Inside the welded body of a small tracked vehicle, an upright plate carries one side's drive and helps to hold up the deck. From the drive axle, the floor is 105 mm below, the deck 97 mm above, and the front and rear walls are 222 mm away, give or take a millimetre. On its outboard side sit the axle's bearing unit (four M10 bolts on a 70 mm square, 25 mm shaft) and a gear motor (70 mm pilot, four M8 bolts on a 100 mm circle), centred 139 mm behind and 32 mm below the axle. A chain joins them inboard, pulls with up to 1,890 N, and needs 8 mm of motor travel. The motor must lift out upward with its pinion on. A circuit board, four M3 screws on 100 × 90 mm, goes inboard, 152 mm ahead and 23 mm up. So does the chain's guard, on two M6 screws 67 mm up, one 5 mm ahead of the axle and one 105 mm behind it. The front and rear walls each have holes for two M8 screws, 48 mm outboard of the plate's inboard face, 77 mm below and 55 mm above the axle; the rear wall has one more for an M8 bolt, 22 mm outboard of that face, at the motor's height. Cables and cooling air must get past. Forty a year.

With motor and bearing on one plate, most of the chain's pull is carried in the plane of that plate, where 4 mm of S235 is very stiff. So it is one laser-cut sheet with a 64 mm flange bent at each end, to bolt to the walls.

The body's length varies, so the plate is 442 mm long for a gap of 444: it drops in, is screwed to the front wall, and a shim fills the rest. The pilot hole and the four bolt holes are slots with 8 mm of travel. A 28 mm slit runs from the pilot hole to the top edge; the motor is drawn back off its pilot, and its shaft then rises through the slit. A hole in the rear flange at motor height takes a bolt that draws the chain tight.

The top edge carries the deck, and is cut 12 mm lower at both ends; the foot is relieved by 5 mm at the ends, clear of the floor's bends. Five 16 mm holes pass the cables, and a window behind the axle passes the air.

CAD program (CadQuery, mm):

```python
"""Left drive plate. The origin is on the drive axle, in the plate's inboard face; X points down, Y to the rear and Z outboard.
It is drawn as the right plate, with X up, and mirrored at the end."""

import math
import cadquery as cq

CLEAR = {3: 3.4, 4: 4.5, 5: 5.5, 6: 6.6, 8: 9, 10: 11, 12: 13.5}  # clearance holes
AXLE_Z = 317  # the drive axle, at y = 0
BOX_L = 452
BOX_Z = 208
WALL = 4
FLOOR_Z, RIM_Z = BOX_Z + WALL, 414
SHAFT_HOLE = 38
PLATE_X, PLATE_T, PLATE_R, PLATE_FLANGE = 50, 4, 4, 64
PLATE_FOOT_Y, PLATE_RELIEF = (-204, 204), 5  # a drive plate stands on the floor between these, clear of the tub's bends
PLATE_GAP = 2
AIR_WAY_Y, AIR_WAY_Z = (168, 200), (340, 398)
PLATE_TOP_Y, PLATE_NOTCH = (-164, 208), 12  # the lid lies between these; beyond them its bar and gasket have room
MOTOR_WAY, MOTOR_WAY_BACK = 28, 6  # a motor is unbolted, drawn off its pilot and lifted out with its pinion on
PLATE_BOLT_X, PLATE_BOLT_Z = 98, (240, 372)
INNER_UNIT = (25, 34, 95, 70, 68, 27, 35.8)  # UCF 205: bore, ring, square, bolts, boss, boss height, height
WHEEL_TEETH = 35
CENTRES = 143
CHAIN_DIP = 90 - 7.5 * 360 / WHEEL_TEETH
MOTOR_Y, MOTOR_Z = CENTRES * math.cos(math.radians(CHAIN_DIP)), AXLE_Z - CENTRES * math.sin(math.radians(CHAIN_DIP))
MOTOR_PILOT = 70
MOTOR_PCD = 100
MOTOR_SLOT = 8
DRAW_X = 72
GUARD_Y = (-86, 186)
GUARD_SCREWS = 110
GUARD_SCREW_Z = 384
BOARD_AT = (-152, 340)
BOARD_SCREWS = (90, 100)
LOW_Z, LOW_WAYS, HIGH_WAY, LAMP_WAY, WAY_D = 224, (-25, 10, 45), (-76, 392), (-194, 262), 16


def polar(radius, degrees):
    return radius * math.cos(math.radians(degrees)), radius * math.sin(math.radians(degrees))


def grid(size, centre=(0, 0)):
    """The four corners of a bolt pattern."""
    return [(centre[0] + i * size[0] / 2, centre[1] + j * size[1] / 2) for i in (-1, 1) for j in (-1, 1)]


def on_plate(y, z):
    """A place on the right drive plate, whose X points up from the axle."""
    return (z - AXLE_Z, y)


MOTOR_HOLES = [(MOTOR_Y + y, MOTOR_Z + z) for y, z in (polar(MOTOR_PCD / 2, 45 + 90 * k) for k in range(4))]
CABLE_WAYS = [*((y, LOW_Z) for y in LOW_WAYS), HIGH_WAY, LAMP_WAY]
GUARD_MIDDLE = sum(GUARD_Y) / 2
GUARD_HOLES = [(GUARD_MIDDLE + k * GUARD_SCREWS / 2, GUARD_SCREW_Z) for k in (-1, 1)]
BOARD_HOLES = grid(BOARD_SCREWS[::-1], BOARD_AT)
PLATE_TAPS = (BOARD_HOLES, 3)

inside = BOX_L / 2 - WALL
height = RIM_Z - FLOOR_Z
width = 2 * inside - PLATE_GAP

# the sheet, bent up at both ends
channel = (
    cq.Workplane("XY")
    .box(height, width, PLATE_FLANGE, centered=False)
    .edges("|X and <Z")
    .fillet(PLATE_R + PLATE_T)
    .translate((FLOOR_Z - AXLE_Z, -inside, 0))
)
hollow = (
    cq.Workplane("XY")
    .box(height, width - 2 * PLATE_T, PLATE_FLANGE, centered=False)
    .edges("|X and <Z")
    .fillet(PLATE_R)
    .translate((FLOOR_Z - AXLE_Z, -inside + PLATE_T, PLATE_T))
)
air_way = (
    cq.Workplane("XY")
    .box(AIR_WAY_Z[1] - AIR_WAY_Z[0], AIR_WAY_Y[1] - AIR_WAY_Y[0], PLATE_T, centered=False)
    .edges("|Z")
    .fillet(6)
    .translate((*on_plate(AIR_WAY_Y[0], AIR_WAY_Z[0]), 0))
)

part = (
    channel.cut(hollow)
    .cut(air_way)
    .pushPoints([(0, 0)])
    .circle(SHAFT_HOLE / 2)
    .cutBlind(PLATE_T)
    .pushPoints(grid((INNER_UNIT[3],) * 2))
    .circle(CLEAR[10] / 2)
    .cutBlind(PLATE_T)
    # the motor slides to tension the chain
    .pushPoints([on_plate(MOTOR_Y, MOTOR_Z)])
    .slot2D(MOTOR_SLOT + MOTOR_PILOT + 0.4, MOTOR_PILOT + 0.4, 90)
    .cutBlind(PLATE_T)
    .pushPoints([on_plate(MOTOR_Y + MOTOR_WAY_BACK, RIM_Z)])
    .rect(2 * (RIM_Z - MOTOR_Z), MOTOR_WAY)
    .cutBlind(PLATE_T)
    .pushPoints([on_plate(*p) for p in MOTOR_HOLES])
    .slot2D(MOTOR_SLOT + CLEAR[8], CLEAR[8], 90)
    .cutBlind(PLATE_T)
    .pushPoints([on_plate(*p) for p in CABLE_WAYS])
    .circle(WAY_D / 2)
    .cutBlind(PLATE_T)
    .pushPoints([on_plate(*p) for p in GUARD_HOLES])
    .circle(CLEAR[6] / 2)
    .cutBlind(PLATE_T)
    .pushPoints([on_plate(*p) for p in PLATE_TAPS[0]])
    .circle(PLATE_TAPS[1] / 2)
    .cutBlind(PLATE_T)
)

# holes in the flanges: the plate's bolts in both, the motor's draw bolt in the rear one
plate_bolts = (
    cq.Workplane("XZ")
    .pushPoints([(z - AXLE_Z, PLATE_BOLT_X - PLATE_X) for z in PLATE_BOLT_Z])
    .circle(CLEAR[8] / 2)
    .extrude(BOX_L, both=True)
)
draw_bolt = (
    cq.Workplane("XZ")
    .pushPoints([(MOTOR_Z - AXLE_Z, DRAW_X - PLATE_X)])
    .circle(CLEAR[8] / 2)
    .extrude(-BOX_L)
)
part = part.cut(plate_bolts).cut(draw_bolt)

for ends, z, deep in ((PLATE_TOP_Y, RIM_Z, PLATE_NOTCH), (PLATE_FOOT_Y, FLOOR_Z, PLATE_RELIEF)):
    for y in (ends[0] - inside, ends[1]):
        notch = cq.Workplane("XY").box(2 * deep, inside, PLATE_FLANGE, centered=(True, False, False))
        part = part.cut(notch.translate((*on_plate(y, z), 0)))

result = part.mirror("YZ")
```
